- A plow blade swivels on an arm. This part, dropped in by hand from above, holds it in one of three positions.
- It passes through two 5 mm plates on the blade, 49 mm apart, and through the arm's nose between them, which is 46 mm thick but hollow: the pin bears on 11 mm of steel at the nose's top and 11 mm at its bottom. All holes are 12.5 mm.
- It sits 62 mm from the swivel's axis. Worst load: 1,313 N at the blade's end, 500 mm from that axis.
- A spring cotter of 2.5 mm wire keeps it from jumping out below the lower plate.
- The user wears gloves, and there may be ice in the holes.
- One for each machine, 200 a year.

At the pin the load is 1,313 × 500 / 62 = 10.6 kN. Nose and plates lie 1.5 mm apart on each side, and the pin is sheared in two planes: 5.3 kN on 111 mm² is 48 MPa. Bending counts for more. From the middle of a plate to the middle of the nose's 11 mm is 2.5 + 1.5 + 5.5 = 9.5 mm, and 5.3 kN × 9.5 mm = 50 N m on a section modulus of 165 mm³ is 304 MPa. Normalised C45 bar thick enough for the head yields at about 305 MPa, which leaves nothing in hand; quenched and tempered it yields at about 430 MPa, 1.4 times the stress. So the pin is turned from quenched and tempered C45 bar and zinc-plated, and its diameter is as large as the holes allow.

I make it 11.9 mm. The 0.6 mm of play lets it drop in with some ice or paint about, at the price of nearly 5 mm of movement each way at the blade's end. The tip tapers by 1.5 mm over 3 mm to find the second plate.

The plates and gap add up to 59 mm. The 3 mm cotter hole lies 63 mm below the head, just under the lower plate, and the shank is 72 mm long. The head is 22 mm across and 12 mm high, with a 6 mm groove for gloved fingers.

CAD program (build123d, mm):

```python
"""Lock pin."""

from build123d import *

LOCK_D = 11.9
LOCK_L = 72
LOCK_HEAD_D = 22
LOCK_HEAD_H = 12
CLIP_DOWN = 63
CLIP_HOLE = 3
Y = Vector(0, 1, 0)


def facing(at, z, x=None):
    return Plane(origin=at, z_dir=z, x_dir=x).location


def turned(*points):
    """Half section of a round piece, as radius and height."""
    with BuildSketch(Plane.XZ) as half:
        Polygon(*points, align=None)
    return half.sketch


def headed_pin(profile):
    with BuildPart() as pin:
        revolve(turned((0, profile[0][1]), *profile, (0, profile[-1][1])))
    return pin.part


def lock_profile():
    r, head = LOCK_D / 2, LOCK_HEAD_D / 2
    return [(r - 1.5, -LOCK_L), (r, 3 - LOCK_L), (r, 0), (head, 0), (head, 3), (head - 3, 3), (head - 3, LOCK_HEAD_H - 3), (head, LOCK_HEAD_H - 3),
            (head, LOCK_HEAD_H)]


with BuildPart() as pin:
    add(headed_pin(lock_profile()))
    with Locations(facing((0, 0, -CLIP_DOWN), Y)):
        Hole(CLIP_HOLE / 2)

result = pin.part
```
